- Hangs an optical read head from the rear face of a moving carriage and lets its height over the scale be set by about 0.7 either way.
- Datum: middle of the head's mounting face, where its cable, 4 across, comes straight out.
- Read head: 20.5 wide, 8.4 high, 6 g; M3 threads 6.5 each side of datum.
- Carriage face: parallel to the head's, 2 away. M3 threads 6.5 each side of centre, 10.1 above datum. The carriage's lower edge is 4.1 above datum, and the cable passes beneath it.
- Any shake between head and carriage shows up as position error.
- Clean, dry air.
- One per stage, 400 a year.

The two faces are parallel and 2 apart, so a flat piece of 2 mm sheet fills the gap and needs no bend. 5052 is cut by laser in one pass, then anodised black.

The height is set at the carriage end. Two upright slots, 3.4 wide with 1.5 between end centres, give 0.75 each way. The holes at the head are plain 3.4 rounds, so only one pair of screws is loosened for setting.

A 6 mm eye between the round holes passes the cable with 1 mm all round and leaves 1.8 of metal to each hole.

The outline is as wide as the head, 20.5, and 20.1 high. It ends 5 beyond each row of screws. Screwed flat over its whole upper half, so short a plate has little room to shake.

The model, in FreeCAD:

```python
"""Head bracket. The slots set the read head's ride height; its cable passes through the eye."""

import FreeCAD as App
import Part
from FreeCAD import Vector

SHEET = 2
CLEAR = {2.5: 2.9, 3: 3.4, 4: 4.5, 5: 5.5, 6: 6.6}


def slot(x, y, travel, width, height):
    """A slot along y, centred on (x, y); travel is between its end centres."""
    r = width / 2
    low, high = y - travel / 2, y + travel / 2
    wire = Part.Wire([
        Part.LineSegment(Vector(x + r, low, 0), Vector(x + r, high, 0)).toShape(),
        Part.Arc(Vector(x + r, high, 0), Vector(x, high + r, 0), Vector(x - r, high, 0)).toShape(),
        Part.LineSegment(Vector(x - r, high, 0), Vector(x - r, low, 0)).toShape(),
        Part.Arc(Vector(x - r, low, 0), Vector(x, low - r, 0), Vector(x + r, low, 0)).toShape(),
    ])
    return Part.Face(wire).extrude(Vector(0, 0, height))


SEAT_Z = 20
LEDGE_Z = 33
GUIDE_H = 24
PLATE_Z = SEAT_Z + GUIDE_H
SCALE_T = 0.2
RIDE = 2.5
READER_L = 20.5
READER_H = 8.4
ENCODER_CABLE = 4
BRACKET_XS = (-6.5, 6.5)
BRACKET_Z = 6
BRACKET_EYE = ENCODER_CABLE + 2
READER_Z = LEDGE_Z + SCALE_T + RIDE + READER_H / 2
BRACKET_RISE = PLATE_Z + BRACKET_Z - READER_Z

bracket = Part.makeBox(READER_L, BRACKET_RISE + 10, SHEET, Vector(-READER_L / 2, -5, 0))
corners = [e for e in bracket.Edges if e.BoundBox.ZLength > SHEET / 2]
bracket = bracket.makeFillet(2, corners)

cuts = [Part.makeCylinder(BRACKET_EYE / 2, SHEET)]
for x in BRACKET_XS:
    cuts.append(Part.makeCylinder(CLEAR[3] / 2, SHEET, Vector(x, 0, 0)))
    cuts.append(slot(x, BRACKET_RISE, 1.5, CLEAR[3], SHEET))

result = bracket.cut(cuts)
Part.show(result)
```
